- Lower half of a clear vacuum vessel. It holds 1 litre of desiccant, carries a sample plate and stands on a bench. Heights are from the bench, radii from the vertical axis.
- An O-ring, 253.4 × 7, lies round it at height 168.
- The lid presses down with 5.2 kN and must stop on the base at height 179.5. Its flat ledge spans radii 125.5 to 128.4. Its collar has a radius of 129.5, opening to 131 at height 173.5, and may arrive 3 mm off centre.
- The plate, 230.4 across, rests on its edge at height 75 with 33 N in all.
- One side port: axis at height 147, mouth at radius 148. A stem, 11 at the mouth and narrowing 1 in 16, enters 14 deep. A cap grips a 15 mm outside for 10 mm.
- Vacuum of 0.95 bar for 24 hours, at 10 to 35 °C; water and dilute ethanol.
- 10,000 a year.

The base must be clear, stiff and accurate at its seat, so it is injection moulded in polycarbonate with 4 mm walls. The mould parts at the flange's edge, which keeps the seam off the O-ring's seat, and a slide forms the port.

The floor bulges downward at a radius of 215 mm, so the atmosphere puts it in compression. At 4.5 mm thick it has about three times the strength needed against buckling. A foot ring carries it clear of the bench.

The lip has a radius of 129 mm and stretches the O-ring by 1.8%. Its top narrows by 2 mm to catch a lid set down off centre. The flat left on top is 0.8 mm wide and carries 5.2 kN at about 8 MPa.

Twelve ribs on the sloping step end at height 75 and carry the plate. The bowl's radius there is 116.4 mm, which leaves 1.2 mm of play a side.

CAD program (CadQuery, mm):

```python
"""Base."""

from math import radians, tan
import cadquery as cq

RIM_R, INSIDE_R = 140, 125.5
WALL = 4
DRAFT, LEAD_IN = 1, 0.5
RIB_T, GUSSETS = 2.4, 6
FLANGE_Z = 168
LIP_Z, LIP_R = 179.5, 129
LIP_LEAD, LIP_LEAD_H = 2, 3.5
BOWL_ANGLE = 5
STEP_Z, STEP_DROP, STEP_T = 67, 9, 2.5
WELL_R, WELL_ANGLE = 102, 3
FLOOR_Z, FLOOR_R, FLOOR_T = 2.5, 215, 4.5  # bears three times the vacuum without buckling
FOOT_R, FOOT_H, FOOT_T = 103.5, 30, 2
GATE_PAD_D, GATE_PAD_Z = 10, 2
RIBS, RIB_Z, RIB_R = 12, 75, 105
BASE_GUSSET_Z = 152
BASE_ARM_Z = 147
ARM_END, ARM_D, ARM_L, ARM_BLEND = 148, 15, 24, 1
SOCKET_D, SOCKET_TAPER = 11, 1 / 16


def lean(height, angle=DRAFT):
    return height * tan(radians(angle))


def bowl_r(z):
    return INSIDE_R - lean(LIP_Z - z, BOWL_ANGLE)


def well_r(z):
    return WELL_R - lean(STEP_Z - STEP_DROP - z, WELL_ANGLE)


def socket_r(depth):
    return (SOCKET_D - depth * SOCKET_TAPER) / 2


def round_corner(sketch, x, y, radius):
    """Rounds the sketch's corner that lies nearest to (x, y)."""
    return sketch.vertices(cq.selectors.NearestToPointSelector((x, y, 0))).fillet(radius).reset()


def outline(*corners):
    """A half section to revolve; a third figure at a corner rounds it."""
    wire = cq.Wire.makePolygon([cq.Vector(*corner[:2]) for corner in corners], close=True)
    for corner in corners:
        if len(corner) == 3:
            point = cq.Vector(*corner[:2])
            nearest = min(wire.Vertices(), key=lambda v: (v.Center() - point).Length)
            wire = wire.fillet2D(corner[2], [nearest])
    return wire


def side_arm():
    """Along x, with its mouth at the origin."""
    section = outline((0, 0), (0, ARM_D / 2, LEAD_IN), (-ARM_L, ARM_D / 2 + lean(ARM_L)), (-ARM_L, 0))
    return cq.Workplane("XY").add(section).toPending().revolve(360, (0, 0, 0), (1, 0, 0))


def socket():
    """The arm's tapered bore, run on through the wall."""
    depth = ARM_L + WALL
    section = outline((0, 0), (0, socket_r(0) + LEAD_IN), (-LEAD_IN, socket_r(LEAD_IN)), (-depth, socket_r(depth)), (-depth, 0))
    return cq.Workplane("XY").add(section).toPending().revolve(360, (0, 0, 0), (1, 0, 0))


def gusset(root_z, tip_z, tip_r):
    """A drafted web from a flange to the wall."""
    inner_r, root_r = INSIDE_R - WALL, RIM_R - 1
    return (
        cq.Workplane("XY", origin=(0, 0, tip_z))
        .moveTo((inner_r + tip_r) / 2, 0)
        .rect(tip_r - inner_r, RIB_T - 2 * lean(root_z - tip_z))
        .workplane(offset=root_z - tip_z)
        .moveTo((inner_r + root_r) / 2, 0)
        .rect(root_r - inner_r, RIB_T)
        .loft()
    )


def base_room():
    # Well, step and bowl over the dished floor
    section = (
        cq.Sketch()
        .face(outline((0, 0), (well_r(0), 0), (WELL_R, STEP_Z - STEP_DROP, 2 * WALL), (bowl_r(STEP_Z), STEP_Z, WALL),
                      (bowl_r(LIP_Z - LEAD_IN), LIP_Z - LEAD_IN), (INSIDE_R + LEAD_IN, LIP_Z), (0, LIP_Z)))
        .push([(0, FLOOR_Z + FLOOR_R)])
        .circle(FLOOR_R - FLOOR_T, mode="i")
        .reset()
    )
    section = round_corner(section, WELL_R, FOOT_H, WALL / 2)
    room = cq.Workplane("XZ").placeSketch(section).revolve(360, (0, 0, 0), (0, 1, 0))
    # Ribs on the step, which carry the plate
    rib_h = RIB_Z - STEP_Z + 2 * STEP_DROP
    rib_l, rib_t = INSIDE_R - RIB_R, RIB_T - lean(rib_h)
    rib = (
        cq.Workplane("XY", origin=(0, 0, RIB_Z - rib_h))
        .moveTo(RIB_R + rib_l / 2, 0)
        .rect(rib_l + 2 * lean(rib_h), rib_t + 2 * lean(rib_h))
        .workplane(offset=rib_h)
        .moveTo(RIB_R + rib_l / 2, 0)
        .rect(rib_l, rib_t)
        .loft()
    )
    for i in range(RIBS):
        room = room.cut(rib.rotate((0, 0, 0), (0, 0, 1), i * 360 / RIBS))
    return room


under, step = FLANGE_Z - WALL, STEP_Z - STEP_T
lip_top_r = LIP_R - lean(LIP_Z - FLANGE_Z)

# Well, step, bowl, flange and lip
section = cq.Sketch().face(
    outline((0, 0), (well_r(0) + WALL, 0), (WELL_R + WALL, step - STEP_DROP, WALL), (bowl_r(step) + WALL, step, 2 * WALL),
            (bowl_r(under) + WALL, under, 1.5), (RIM_R, under + lean(RIM_R - LIP_R, 2), 1), (RIM_R, FLANGE_Z, 0.5),
            (LIP_R, FLANGE_Z, 0.5), (lip_top_r, LIP_Z - LIP_LEAD_H), (lip_top_r - LIP_LEAD, LIP_Z), (0, LIP_Z))
)
# Dished floor and the foot ring round it
section = (
    section.push([(0, FLOOR_Z + FLOOR_R)])
    .circle(FLOOR_R, mode="i")
    .reset()
    .face(outline((FOOT_R - FOOT_T, 0, 0.8), (FOOT_R, 0, 0.8), (well_r(FOOT_H) + WALL, FOOT_H), (FOOT_R - FOOT_T - lean(FOOT_H), FOOT_H)))
    .clean()
)
section = round_corner(section, FOOT_R - 2 * FOOT_T, FOOT_H - WALL, 1)
base = cq.Workplane("YZ").placeSketch(section).revolve(360, (0, 0, 0), (0, 1, 0))

# Gate pad
base = base.union(cq.Workplane("XY", origin=(0, 0, GATE_PAD_Z)).circle(GATE_PAD_D / 2).extrude(WALL))

web = gusset(under + 1, BASE_GUSSET_Z, bowl_r(BASE_GUSSET_Z) + WALL - 0.5)
for i in range(GUSSETS):
    base = base.union(web.rotate((0, 0, 0), (0, 0, 1), (i + 0.5) * 360 / GUSSETS))

# Side arm, blended into the wall
arm_at = (ARM_END, 0, BASE_ARM_Z)
base = base.union(side_arm().translate(arm_at))
base = base.edges(
    cq.selectors.BoxSelector(
        (ARM_END - ARM_L, -ARM_D, BASE_ARM_Z - ARM_D),
        (RIM_R, ARM_D, BASE_ARM_Z + ARM_D),
        boundingbox=True,
    )
).fillet(ARM_BLEND)
base = base.cut(socket().translate(arm_at))

base = base.cut(base_room())

result = base
```
